The front of a small folding drone stands on two legs, one under each front motor. Each must fold inward and lie flat under its arm for packing.

All positions are from the leg's hinge axis, which runs across the arm:
- floor: 33.3 mm below;
- arm's flat underside: 2.3 mm below, with a solid lug 8.8 mm wide reaching 8.5 mm outboard, usable as a stop; a slot at least 3.3 mm wide runs from 8.8 mm inboard of the axis out to the lug;
- bearings: two ribs with 2.6 mm bores, 3.3 mm apart inside and 5.9 mm over both, split at the axis between the arm and its screwed-on cover;
- a rubber pad, 3 mm across, faces the axis from 1.6 mm above, to brake the hinge.

The leg must stay down by itself when the aircraft stands on it. A hard landing puts 7.4 N upward on one foot. It is used on grass and gravel.

Putting the foot outboard of the hinge makes the leg hold itself. The foot's centre is 17 mm outside the axis, so the ground's push turns the leg's top against the lug. Against a push straight up, the harder it lands, the firmer it sits.

A sideways push sets how far out the foot must be. When the aircraft drifts as it lands on grass or gravel, the ground can push a foot inward with about half its load, 3.7 N. A foot 5.7 mm out would give way at 7.4 × 5.7 / 33.3 = 1.3 N. At 17 mm the leg holds up to 7.4 × 17 / 33.3 = 3.8 N, the pad's grip aside. A harder sideways push still folds it.

A 3 mm tongue reaches up between the ribs and carries 2.4 mm trunnions, 6 mm long. Its round end has a 1.9 mm radius, so it squeezes the pad by 0.2 mm, after 0.1 mm is lost to the play in the bores, and the folded leg doesn't swing loose. The tongue leans out with the leg, so that it stays within the slot when folded. The foot stands further out than the lug, so a hard landing levers the trunnions down onto the cover's ribs, with at least 7.4 × 17 / 8.5 − 7.4 = 7.4 N. To carry that, the tongue is 2.7 mm thick between its round end and the leg.

The leg is an ABS moulding, tapering from 9 mm wide at the top to 6.8 at the foot. It is hollow and open on its inner side, with walls of about 1 mm. That keeps it light and lets the core out.

Its inner face slopes by 21.3° (tan 21.3° = 12.1 / 31), so the leg folds 111.3° and that face then lies along the arm's underside. The face starts 3.5 mm outside the axis and passes 2.4 mm from it, clear of the underside at 2.3.

The part in CadQuery (millimetres):

```python
"""Leg, standing: z is up and x points outboard. The origin is on the motor's axis, level with the underside of the arm's pod, which carries the motor. The hinge axis is at x = 3.5, z = 2.3 (KNEE)."""

import math
import cadquery as cq

WALL = 1.1
THIN = 1.0
DRAFT, STEEP = 1.0, 0.7  # degrees: on most walls, and on deep ribs, bosses and pins
BASE = 31
LUG_OUT = 12
LEG_WIDE = 8.8
LEG_IN, LEG_TIP, LEG_TIP_WIDE = 7, (19.1, 21.9), 6.8  # the foot's centre is 17 outside the knee, so that a sideways push of half its load can't fold the leg
KNEE = (3.5, 2.3)
KNUCKLE_R = 1.9
TONGUE = 3
TRUNNION_D = 2.4
TRUNNION_LONG = 6


def leg_side(inset=0.0):
    lean = (LEG_TIP[1] - LUG_OUT) / BASE
    return (
        cq.Workplane("XZ")
        .polyline([(0, 1), (0, -BASE - 1), (LEG_TIP[1] + lean - inset, -BASE - 1), (LUG_OUT - lean - inset, 1)])
        .close()
        .extrude(10, both=True)
    )


def leg_front(inset=0.0):
    # The foot is drawn larger by what the draft takes off it on the way out
    extra = (LEG_TIP[0] - LEG_IN) * math.tan(math.radians(STEEP))
    half, low = LEG_TIP_WIDE / 2 + extra, -BASE - extra
    slope = (LEG_WIDE / 2 + 0.1 - half) / -low
    side = inset * math.hypot(1, slope)
    bottom = half + slope * inset - side
    top = half + slope * (-inset - low) - side
    corners = [(-bottom, low + inset), (bottom, low + inset), (top, -inset), (-top, -inset)]
    return cq.Sketch().polygon(corners + corners[:1]).vertices("<Y").fillet(1.6 - inset).reset()


def behind_leg():
    return (
        cq.Workplane("XZ")
        .polyline([(-5, 0), (-5, -BASE - 2), (LEG_TIP[0] + 2 * (LEG_TIP[0] - LEG_IN) / BASE, -BASE - 2), (LEG_IN, 0)])
        .close()
        .extrude(10, both=True)
    )


hollow = (
    cq.Workplane("YZ", origin=(LEG_IN, 0, 0))
    .placeSketch(leg_front(THIN))
    .extrude(LEG_TIP[1] - LEG_IN, taper=DRAFT)
    .intersect(leg_side(WALL))
)

part = (
    cq.Workplane("YZ", origin=(LEG_IN, 0, 0))
    .placeSketch(leg_front())
    .extrude(LEG_TIP[1] + 1 - LEG_IN, taper=STEEP)
    .intersect(leg_side())
)
part = part.faces(">X").edges("not >Z").fillet(1.0)
part = part.cut(behind_leg()).cut(hollow)

# The tongue leans with the leg and reaches up into the pod, where its trunnions turn
bend = (KNEE[0] + 1.7, -1.1)
corners = [
    (KNEE[0] - 1.5, KNEE[1] - 1.1),
    bend,
    (LEG_IN + 2.2, -5),
    (LUG_OUT + 1.6, -7),
    (LUG_OUT - 0.6, -0.5),
    (LEG_IN + 1.2, -0.2),
    (KNEE[0] + KNUCKLE_R, KNEE[1]),
]
profile = (
    cq.Sketch()
    .polygon(corners + corners[:1])
    .vertices(cq.selectors.NearestToPointSelector((*bend, 0)))
    .fillet(3)
    .reset()
)
knuckle = cq.Workplane("XZ").center(*KNEE).circle(KNUCKLE_R).extrude(TONGUE, both=True)
tongue = (
    cq.Workplane("XZ")
    .placeSketch(profile)
    .extrude(TONGUE, both=True)
    .union(knuckle)
    .intersect(
        cq.Workplane("ZY", origin=(LUG_OUT + 2, 0, 0))
        .rect(30, TONGUE + 0.15)
        .extrude(LUG_OUT + 2, taper=STEEP)
    )
)
trunnions = cq.Workplane("XZ").center(*KNEE).circle(TRUNNION_D / 2).extrude(TRUNNION_LONG / 2, both=True)

result = part.union(tongue).union(trunnions)
```
